Each door of a delivery robot is moved by a crank that must slip at 2 N m when somebody forces the door. We need the hub that joins crank and motor: 8,000 a year, dry, a few hundred strokes a week.

Datum: the shelf's top face; the axis is upright. The motor stands above. Its 6 mm D shaft, flat 2.5 mm from the axis, reaches down to z 2; above z 17.3 it is round. In the shelf sits a flanged bush, 12 mm bore, from z -3 to +1, which must guide the hub.

The friction stack starts at z 6.3: lining 24 x 12.2 x 1, crank 3 thick with a 12.1 bore, disc spring 25 x 12.2 set to 1.15 high, tab washer 1 thick with a 3 mm inner tab, lock nut M12 x 1, 4 high. The spring presses with up to 600 N. A rod sweeps round outside 27 mm diameter, and the motor's face is at z 22, on a bracket 2 thick (underside at z 20) with an 11 mm hole round the shaft.

The hub has to drive, clamp and run in a bearing at once, so it is a flange between two 12 mm necks. At 8,000 a year the flange, D bore and keyway are pressed and sintered to shape; the M12 thread is turned afterwards, and the set screw's hole, which lies across the pressing, is drilled and tapped.

The flange is 24 mm wide, as the lining, and 5 thick, which leaves 0.3 mm over the bush. Below it a 4.3 mm journal ends level with the bush. The upper neck is 11 mm long for a stack of 10.15, with M12 x 1 on its last 6 mm.

The keyway for the washer's tab is 3.2 wide and 1.6 deep. It lies over the bore's flat, where 1.85 mm of wall remains; over the round side it would be 1.35.

Two N m on the shaft's flat, engaged over 15 mm, presses with about 140 MPa at its edge. An M2.5 set screw through the flange bears on the flat and holds the hub at its height.

The part in FreeCAD (millimetres):

```python
"""Clutch hub. A lock nut on its neck (M12 x 1) sets the disc spring that presses the crank onto the lining on its flange, whose top is z = 0. Its journal runs in a bush in the shelf."""

import math
import FreeCAD as App
import Part
from FreeCAD import Vector

LEFT = Vector(0, 1, 0)
UP = Vector(0, 0, 1)
MOTOR_SHAFT_D = 6
MOTOR_FLAT = 2.5
HUB_FLANGE = (24, 5)
HUB_NECK = (12, 11)
HUB_JOURNAL = 4.3
HUB_KEYWAY = (3.2, 1.6)
SET_SCREW = (2.5, 8)


def cross_holes(points, way, d, reach=6):
    """Holes along a way, reaching as far to each side of their points."""
    return [Part.makeCylinder(d / 2, 2 * reach, p - way * reach, way) for p in points]


def shaft_section(play=0):
    """The gearmotor's 6 mm D shaft; the flat looks along -y."""
    r = MOTOR_SHAFT_D / 2 + play
    flat = MOTOR_FLAT + play
    x = math.sqrt(r**2 - flat**2)
    right, left = Vector(x, -flat, 0), Vector(-x, -flat, 0)
    arc = Part.Arc(right, Vector(0, r, 0), left).toShape()
    return Part.Face(Part.Wire([arc, Part.makeLine(left, right)]))


def hub_bore():
    return shaft_section(0.05)


def hub_neck():
    """The neck and the journal, with the keyway for the tab washer."""
    bottom = -HUB_FLANGE[1] - HUB_JOURNAL
    neck = Part.makeCylinder(HUB_NECK[0] / 2, HUB_NECK[1] - bottom, Vector(0, 0, bottom))
    neck = neck.makeChamfer(0.5, [e for e in neck.Edges if isinstance(e.Curve, Part.Circle)])
    keyway = Part.makeBox(HUB_KEYWAY[0], 2 * HUB_KEYWAY[1], HUB_NECK[1] + 1,
                          Vector(-HUB_KEYWAY[0] / 2, -HUB_NECK[0] / 2 - HUB_KEYWAY[1], 0))
    return neck.cut(keyway)


hub = Part.makeCylinder(HUB_FLANGE[0] / 2, HUB_FLANGE[1], Vector(0, 0, -HUB_FLANGE[1]))
hub = hub.fuse(hub_neck()).removeSplitter()
bore = hub_bore().translated(UP * -HUB_NECK[1]).extrude(UP * (2 * HUB_NECK[1]))
hub = hub.cut(bore)
hub = hub.cut(cross_holes([Vector(0, -HUB_FLANGE[0] / 2, -HUB_FLANGE[1] / 2)], LEFT, SET_SCREW[0], HUB_FLANGE[0] / 2))

result = hub.removeSplitter()
Part.show(result)
```
